- Leads 80 A between a bolted cable lug and a row of parts on a battery's circuit board.
- Two in each product, 20,000 a year.
- Datum: the axis of the M6 stud that holds the lug. The board's edge is 15 mm behind it.
- The current enters along the bar, from 21 to 99 mm in front of the stud.
- The board's outer copper is only 0.07 mm thick. The bar is soldered flat on it, together with the other parts.
- The lug's palm is 14 mm wide; its nut is tightened to 5 N·m.
- Inside a sealed case without a fan.

The board's own copper cannot do this: a track 16 mm wide and 0.07 thick has 1.1 mm², or over 70 A/mm² at 80 A. A bar of ETP copper, 16 x 2 mm, has 32 mm² and runs at 2.5 A/mm². Even with the full current over 100 mm it would lose only about a third of a watt, which suits a case without a fan.

It is 110 mm long: 10 behind the stud, inside the board's edge, and 100 in front, so it passes the whole row of parts. The 16 mm width gives the lug's palm a full seat. The long soldered face also takes the nut's torque, so the board needs no screw there.

A 6 mm hole takes a pressed-in stud. The outline is a rectangle with 2 mm corners, pierced and blanked in one stroke, then tumbled and tinned so that it solders in the same reflow as the parts.

CAD program (FreeCAD, mm):

```python
"""Board bar."""

import FreeCAD as App
import Part
from FreeCAD import Vector

BAR_R = 2
BOARD_BAR_W = 16
BOARD_BAR_T = 2
BOARD_BAR_L = 110
BOARD_BAR_END = 10


def span(x0, x1, y0, y1, t, r):
    """A plate between its edges, with rounded corners."""
    plate = Part.makeBox(x1 - x0, y1 - y0, t, Vector(x0, y0, 0))
    corners = [
        e for e in plate.Edges
        if abs(e.BoundBox.ZLength - t) < 1e-3
        and e.BoundBox.XLength < 1e-3
        and e.BoundBox.YLength < 1e-3
    ]
    return plate.makeFillet(r, corners)


def holes(plate, places, d, t):
    """Round holes through the plate."""
    for x, y in places:
        plate = plate.cut(Part.makeCylinder(d / 2, t + 2, Vector(x, y, -1)))
    return plate


bar = span(-BOARD_BAR_W / 2, BOARD_BAR_W / 2, -BOARD_BAR_END, BOARD_BAR_L - BOARD_BAR_END, BOARD_BAR_T, BAR_R)
bar = holes(bar, [(0, 0)], 6, BOARD_BAR_T)

result = bar
Part.show(result)
```
